- Guides an aluminium piston in an anodised 85 mm H8 bore, and keeps metal off metal when a magnet pulls on one side.
- It lies in a groove 82.4 mm in diameter and 5.2 mm wide. The piston beside the groove is 84.4 mm across.
- Side load up to 800 N on each band, while sliding 24 mm at about 60 mm/s.
- It must go on over the 84.4 mm piston by hand.
- Greased, in dry air, 0 to 60 °C.
- Each gripper takes two, so 800 a year.

The band has to slide, spread a side load and spring over a land, all of which acetal does. Turned from tube and parted off, 800 a year need no mould.

It is 84.8 mm outside, so it has 0.1 mm of radial play in the bore and stands 0.2 mm proud of the piston. With an inside of 82.4 mm it rests on the groove's floor, 1.2 mm thick, and passes the load straight into the metal.

At 5 mm wide, the mean pressure is 800/(84.8 x 5) = 1.9 MPa, light for acetal. The groove leaves 0.2 mm of side play.

A 3 mm split lets it open over the piston. It also takes up heat: 40 K of warming lengthens the band by about 1.2 mm, which closes part of the split and doesn't jam the band in the bore.

The model, in CadQuery:

```python
"""Guide band."""

import cadquery as cq

BORE = 85  # H8
BAND_W, BAND_T = 5, 1.2  # two guide bands keep the metal off the bore under a one-sided pull
BAND_OD = BORE - 0.2
BAND_SPLIT = 3
BAND_ID = BAND_OD - 2 * BAND_T

band = (
    cq.Workplane("XY")
    .circle(BAND_OD / 2)
    .circle(BAND_ID / 2)
    .extrude(BAND_W)
)
split = (
    cq.Workplane("XY")
    .center(-BAND_OD / 2, 0)
    .rect(BAND_OD, BAND_SPLIT)
    .extrude(BAND_W)
)
band = band.cut(split)  # split

result = band
```
